- One sheet of the toothed inner core of a twelve-tooth servo motor stator; the stack is 76.5 mm high.
- All sizes from the shaft's axis.
- Rotor: 51.6 mm across, turning inside with 0.5 mm of air all round.
- Coils: ready wound on formers with a window 7.5 mm wide; they go on from outside, and their inner face sits 27.6 mm from the axis.
- Yoke: a separate ring, warmed and shrunk over the tooth tips; seat 80.2 mm across, with pockets 7.44 mm wide.
- Flux alternates at up to 333 Hz; peak torque 19.8 N m, so 63 N a tooth.
- Stack cost matters more than the last watt of loss.
- 10,000 motors a year.

Coils that arrive wound can only go on if the slots are open outward. So the sheet is a star: twelve teeth 7.4 mm wide, joined at the bore and free at their tips.

The joints are bridges 0.5 mm thick and 3.2 mm wide between the shoes. They hold the star together for stacking, and they are thin enough to saturate, so little flux leaks from tooth to tooth. The bore is 52.6 mm, for the 0.5 mm gap. Behind each shoe a straight edge at 27.6 mm seats the former.

The tips lie on 80.24 mm, 0.04 over the yoke's seat, so the yoke grips them as it cools.

M400-50A in 0.5 mm makes the stack from 153 sheets. At 0.35 mm it would take 219, for a lower loss that the brief doesn't pay for. At 1.5 million sheets a year a progressive die is the obvious tool. The strip carries bonding varnish, so the stack needs no rivets or welds.

The part in CadQuery (millimetres):

```python
"""Stator lamination. The star: twelve teeth, joined at the bore by thin bridges."""

import math
import cadquery as cq

TEETH = 12
SHEET_T = 0.5
STATOR_BORE = 52.6
TOOTH_W = 7.4
SHOE = 27.6
BRIDGE_T, BRIDGE_W, SLOT_R, SHOE_R = 0.5, 3.2, 0.3, 0.1  # the bridges between the shoes saturate
TIP_SEAT = 80.2
TIP_PRESS = 0.04


def polar(r, angle):
    return r * math.cos(math.radians(angle)), r * math.sin(math.radians(angle))


def rise(length, angle):
    return length * math.tan(math.radians(angle))


def prism(corners, height):
    """A prism through corners (x, y), or (x, y, radius) where they are rounded."""
    body = cq.Workplane("XY").polyline([corner[:2] for corner in corners]).close().extrude(height)
    for x, y, radius in (corner for corner in corners if len(corner) > 2):
        body = body.edges(cq.selectors.NearestToPointSelector((x, y, height / 2))).fillet(radius)
    return body


HALF_PITCH = 180 / TEETH


def in_slot(along, across):
    """A point given along and across a tooth, as seen from the slot beside it, which lies on +x."""
    x, y = polar(math.hypot(along, across), math.degrees(math.atan2(across, along)) - HALF_PITCH)
    return x, y


def slot_edge(along, gap=0):
    """How far across a tooth the middle of the slot lies, less a gap."""
    return rise(along, HALF_PITCH) - gap


def both_flanks(side):
    """A closed outline from its half below the x axis."""
    return [*side, *[(x, -y, *rest) for x, y, *rest in reversed(side) if y]]


SHOE_TIP = in_slot(SHOE, slot_edge(SHOE, BRIDGE_W / 2 / math.cos(math.radians(HALF_PITCH))))
BRIDGE_NOTCH = [(STATOR_BORE / 2 + BRIDGE_T, -BRIDGE_W / 2, SLOT_R), SHOE_TIP]
SLOT = both_flanks([*BRIDGE_NOTCH, (*in_slot(SHOE, TOOTH_W / 2), SHOE_R), in_slot(TIP_SEAT / 2 + 2, TOOTH_W / 2)])

slot = prism(SLOT, SHEET_T)
lamination = (
    cq.Workplane("XY")
    .circle((TIP_SEAT + TIP_PRESS) / 2)
    .circle(STATOR_BORE / 2)
    .extrude(SHEET_T)
)
for i in range(TEETH):
    lamination = lamination.cut(slot.rotate((0, 0, 0), (0, 0, 1), (2 * i + 1) * HALF_PITCH))

result = lamination
```
